Each arm of a washing drone ends in a position lamp, and this part covers it: light must get out, and spray must stay out. The arm's clamp has a flat end face 48 mm wide, round below and cut off level 23 mm above the tube's axis, from which a tube of 40 mm outside and 37 mm inside diameter stands out 8 mm; a round lamp board, 39 mm across and 1.6 mm thick, lies against the tube's end with its LEDs facing outward and draws up to 2.4 W. Knocks in the van and summer sun are normal, nothing limits the room further out, and the yearly need is 3,600.

A tough cap that lets light through is wanted, so I mould it in polycarbonate, which takes knocks better than acrylic. Sun yellows plain polycarbonate and makes it brittle, so it must be a UV-stabilised grade.

It is a cup of 45 mm diameter and 22 mm length that slips over the tube and is bonded there. The bore narrows from 40.4 mm at the mouth to 40.1 mm, which gives draft and centres the cup. At 9.6 mm depth it steps in to 37.4 mm. That ledge holds the 39 mm board against the tube's end, since 8 + 1.6 = 9.6 mm, and the board needs no screws.

Beyond the ledge the cup leaves room for the LEDs, and the end wall is 2.2 mm thick. The front edge slopes and is rounded, so a knock slides off. Ten tapered ribs, 15 mm long, run along the outside and bring it to 47 mm, still inside the clamp's 48 mm width. The cup is bonded with the face's level top midway between two ribs, which then reach 22.4 mm up, inside its 23 mm; a rib at the very top would stand 0.5 mm over. All surfaces open in one direction, so a plain two-part mould makes it.

The model, in CadQuery:

```python
"""Lamp lens."""

import cadquery as cq

TUBE_D = 40
LAMP_TUBE = (31, 50)
MOUNT_X = (-52, 42)
LENS_D, LENS_L, LENS_WALL, LAMP_D, LAMP_T = 45, 22, 2.2, 39, 1.6
LENS_RIBS, LENS_RIB_L = 10, 15

LENS_LEDGE = LAMP_TUBE[1] - MOUNT_X[1] + LAMP_T
LENS_OUTSIDE = [(LENS_D / 2, 0), (LENS_D / 2 - 0.3, LENS_L - 6), (LENS_D / 2 - 4.5, LENS_L - 1), (0, LENS_L)]
LENS_INSIDE = [(TUBE_D / 2 + 0.2, 0), (TUBE_D / 2 + 0.05, LENS_LEDGE), (LAMP_D / 2 - 0.8, LENS_LEDGE), (LAMP_D / 2 - 0.9, LENS_L - 6), (LENS_D / 2 - 6, LENS_L - 1 - LENS_WALL), (0, LENS_L - LENS_WALL)]

lens = (
    cq.Workplane("XZ")
    .polyline([*LENS_OUTSIDE, *LENS_INSIDE[::-1]])
    .close()
    .revolve(360, (0, 0), (0, 1))
)
lens = (
    lens.edges("%CIRCLE")
    .filter(lambda e: e.radius() > LENS_D / 2 - 5 and e.Center().z > LENS_L - 7 and abs(e.radius() - LAMP_D / 2 + 0.9) > 0.01)
    .fillet(3)
)

rib = cq.Solid.makeCone(1.4, 0.9, LENS_RIB_L)
ribs = (
    cq.Workplane("XY")
    .polarArray(LENS_D / 2 - 0.4, 180 / LENS_RIBS, 360, LENS_RIBS)
    .eachpoint(lambda loc: rib.moved(loc))
)

result = lens.union(ribs)
```
